- Fixes an inertial unit rigidly on top of a robot's sensor beam.
- Datum: the middle of the unit's place on the beam's top face; x along the beam.
- Beam: 40 mm wide, with one 8 mm slot along its centre line. Nuts slide in the slot; their threads begin 4.3 mm below the top face, and the slot is 12.2 mm deep.
- Unit: 78 × 50 mm, 130 g, long side along x. It has two holes for M4 at (−30, −17) and (30, 17), whose screw heads sit 13 mm above its underside.
- The unit must not shift or rock in jolts of 3 g.
- Outdoors. 3 a year.

The unit's holes lie 17 mm off the slot's centre line, so its screws can't reach the nuts. A plate has to lead from one pattern to the other.

It is 8 mm thick, in 6061-T6. An M4 × 20 screw, seated 13 mm up in the unit, enters the plate by 7 mm: enough thread, and it stops short of the beam. An M5 × 18 screw passes the plate and reaches 10 mm into the slot, which fills most of the nut without touching the slot's floor.

The two M5 holes lie on the centre line at x = ±46. Their screw heads, 9.5 mm across, clear the ends of the unit by 2 mm. That sets the length at 106 mm. The width of 56 mm leaves 3 mm beside the unit.

A flat outline with four holes is laser-cut, then drilled and tapped in a jig.

The model, in FreeCAD:

```python
"""IMU plate."""

import FreeCAD as App
import Part
from FreeCAD import Vector

IMU_PLATE = (106, 56, 8)
IMU_SCREWS = (-46, 46)
IMU_HOLES = [(-30, -17), (30, 17)]
CLEAR = {5: 5.5}
Z = Vector(0, 0, 1)


def drill(shape, points, d, depth):
    return shape.cut([Part.makeCylinder(d / 2, depth, Vector(x, y, 0)) for x, y in points])


length, width, t = IMU_PLATE
plate = Part.makeBox(length, width, t, Vector(-length / 2, -width / 2, 0))
corners = [
    e for e in plate.Edges
    if abs(e.BoundBox.ZLength - t) < 0.01 and e.BoundBox.XLength < 0.01 and e.BoundBox.YLength < 0.01
]
plate = plate.makeFillet(5, corners)
plate = drill(plate, [(x, 0) for x in IMU_SCREWS], CLEAR[5], t)
plate = drill(plate, IMU_HOLES, 4, t)

result = plate
Part.show(result)
```
